The turning column of a handling arm is aluminium, and a rubber lip seal can't run on that for long. Design the track it runs on.

The column ends in a spigot 152.08 mm in diameter and 10 mm long, below a flat shoulder. The spigot is hollow, with a 142 mm bore. Take the shoulder as the datum. The seal is a 160 × 185 × 10 shaft seal, fixed in the base. Its dust lip touches about 1.3 mm below the shoulder and its main lip 8 mm below. Under the seal there is free room between 142 and 180 mm in diameter, down to 33 mm below the shoulder. At assembly the column is lowered through the seal from above, with your part already on it, and nobody can see the lips as they go over. It turns back and forth through 340° at up to 355°/s, with dust and splashes outside and grease between the lips. The joint between spigot and track must not leak or creep. Quantity: 400 a year.

Dust caught under a lip wears a groove in soft metal, so the track is C45 steel, turned from tube, hardened and ground to 160 mm. It is plunge ground, because a feed spiral would pump grease past the lip as the joint turns. Blackening and grease slow its rusting.

The bore is 152.00 mm, 0.08 tight on the spigot. That holds and seals the ring without screws, and the aluminium grows faster when warm, which only tightens it. A 0.5 mm chamfer at the shoulder end starts it on the spigot. The wall is 4 mm.

The ring is 20.4 mm long, which leaves 12.6 mm of the free room below it. The full diameter runs to 10.8 mm below the shoulder, 2.8 mm past the main lip. The last 9.6 mm tapers by 3.5 mm in radius to 153 mm, to spread the lips as the column comes down. That is the handbook lead-in for a 160 mm shaft seal. A taper of 2.2 mm at the same slope would end at 158.4 mm, 5.4 mm too large, and could fold a lip unseen. The nose keeps 0.5 mm of wall, and its outer edge is rounded to a radius of 0.3 mm.

The part in CadQuery (millimetres):

```python
"""J1 seal ring. z = 0 lies on the column's shoulder, and z points down."""

import cadquery as cq

LEAD = 0.5  # lead-in chamfer of bores and spigots
SEALS = {1: (160, 185, 10), 4: (90, 100, 6)}  # ISO 6194, with a dust lip and grease between the lips: shaft, bore, width
SEAL_RING = (152, 20.4)
SEAL_LEAD = (3.5, 9.6)  # down to 153, the handbook lead-in for a 160 shaft: step in radius, length
NOSE_ROUND = 0.3  # of the edge that meets the lips first


def seal_ring_profile():
    """From the column's shoulder."""
    (bore_d, height), (step, ramp) = SEAL_RING, SEAL_LEAD
    r, hole = SEALS[1][0] / 2, bore_d / 2
    track = [(r, 0), (r, height - ramp), (r - step, height)]
    return [(hole + LEAD, 0), *track, (hole, height), (hole, LEAD)]


sleeve = (
    cq.Workplane("XZ")
    .polyline(seal_ring_profile())
    .close()
    .revolve(360, (0, 0, 0), (0, 1, 0))
    .faces(">Z")
    .edges(cq.selectors.RadiusNthSelector(-1))
    .fillet(NOSE_ROUND)
)

result = sleeve
```
